Needed 200,000 times a year, this pin is the hinge of a drive tray's front lever and takes 235 N across its middle when the lever is pushed shut. From the tray's underside at z = 0, it passes a steel shelf 1.2 mm thick with a 3.1 hole countersunk to 4.5 at 90 degrees below, the lever's 4.3 bore from z = 7.2 to 19.2, and a spring-steel plate at z = 26.0 to 26.4 with a 4.1 hole. It goes in from the plate's side once shelf, lever and plate are in place, and must then stay for good; the contacts of another tray slide along the underside, so nothing may stand out there, and the next tray lies at z = 27.4.

The pin can only be secured from below, and nothing may project there, so it is a shoulder rivet whose tail is flared into the shelf's countersink. It is cold headed from 23MnB4 wire and blackened.

The shank is 4 mm. Each end carries about 118 N, and the moment at the lever's middle is 118 × (12.8 - 3) = 1,160 N mm, or about 180 MPa. The shank ends 0.4 proud of the plate, which keeps it engaged in the thin sheet and 0.6 clear of the next tray.

At z = 1.2 the shank steps down to a 3 mm tail, and the shoulder rests on the shelf. The tail has a 1.8 bore, so its 0.6 wall opens under a light blow and the shank doesn't swell in the lever. Flared, it measures 4.3 and lies flush within the 4.5 countersink.

The model, in CadQuery:

```python
"""Pivot pin. A shoulder rivet: its plain end stands in the finger plate, and its hollow tail is flared flush in the shelf."""

import cadquery as cq

DRIVE_H = 26.1
PLAY = 0.3
HEIGHT = DRIVE_H + PLAY
T = 1.2
PIN_D = 4
PIN_PROUD = 0.4
TAIL_D = 3
TAIL_BORE = 1.8
TAIL_SINK = 4.5
FLARE_D = 4.3

pin = (
    cq.Workplane("XY", origin=(0, 0, T))
    .circle(PIN_D / 2)
    .extrude(HEIGHT + PIN_PROUD - T)
    .faces(">Z").edges().fillet(0.2)
    .faces("<Z").edges().fillet(0.1)
)

sunk, wall = (TAIL_SINK - TAIL_D) / 2, (TAIL_D - TAIL_BORE) / 2
flare = [(TAIL_BORE / 2, wall), (TAIL_D / 2, 0), (FLARE_D / 2, 0), (FLARE_D / 2, (TAIL_SINK - FLARE_D) / 2), (TAIL_D / 2, sunk)]
tail = (
    cq.Workplane("XZ")
    .polyline([(TAIL_BORE / 2, T)] + flare + [(TAIL_D / 2, T)])
    .close()
    .revolve(360, (0, 0), (0, 1))
)

result = pin.union(tail)
```
